A ball bearing in the front flange of a servo motor has to be kept from moving backwards when the helical pinion pushes with 160 N, and this part does it, 10,000 times a year. Taking the flange's rear face as datum, the bearing's outer ring stands 0.1 mm proud with a face from 28.5 to 32 mm in diameter, the seal inside it, which lies 0.3 mm deeper than this face, must not be touched, an 18 mm shaft turns through the middle, and three M2.5 threads lie on a 40 mm circle, evenly spaced. The housing's bore round it is 53 mm, and the windings begin 2.9 mm behind the datum at a diameter of 49 mm and 3.4 mm behind it at 45 mm; the screws' heads must fit in this room too.

A flat ring is enough, because the bearing already stands proud: the screws pull the ring onto it, and the ring need not touch the flange. It is blanked from DC01 sheet in a follow-on die.

The 28.5 mm hole covers the whole face of the outer ring, 1.75 mm wide all round, and stays off the seal: the play of the screws in their holes lets the ring shift by 0.2 mm and overhang the seal, but the seal lies 0.3 mm deeper. The outside is 47 mm. That leaves about 2 mm of metal beyond the 2.9 mm screw holes, and 3 mm to the housing's bore.

Each screw takes 160 / 3 = 53 N. The sheet is 1.5 mm thick; with button heads of 1.4 mm and the 0.1 mm under the ring, the whole stands 3.0 mm behind the flange. The heads end inside a diameter of 45 mm, where 3.4 mm is free. Both faces are alike, so it can't be fitted the wrong way up.

The model, in FreeCAD:

```python
"""Bearing retainer.

z = 0 is the face under the screws' heads, 1.6 mm behind the flange's rear face; +z points to the bearing.
"""

import math
import FreeCAD as App
import Part
from FreeCAD import Vector

RETAINER_PCD, RETAINER_ANGLES = 40, (90, 210, 330)
RETAINER_ID, RETAINER_OD, RETAINER_T = 28.5, 47, 1.5
M25_CLEAR = 2.9


def polar(radius, degrees):
    return radius * math.cos(math.radians(degrees)), radius * math.sin(math.radians(degrees))


def circle_of(pcd, angles, z=0):
    return [Vector(*polar(pcd / 2, a), z) for a in angles]


retainer = Part.makeCylinder(RETAINER_OD / 2, RETAINER_T)
holes = [Part.makeCylinder(RETAINER_ID / 2, RETAINER_T)]
for p in circle_of(RETAINER_PCD, RETAINER_ANGLES):
    holes.append(Part.makeCylinder(M25_CLEAR / 2, RETAINER_T, p))
retainer = retainer.cut(holes)

result = retainer
Part.show(result)
```
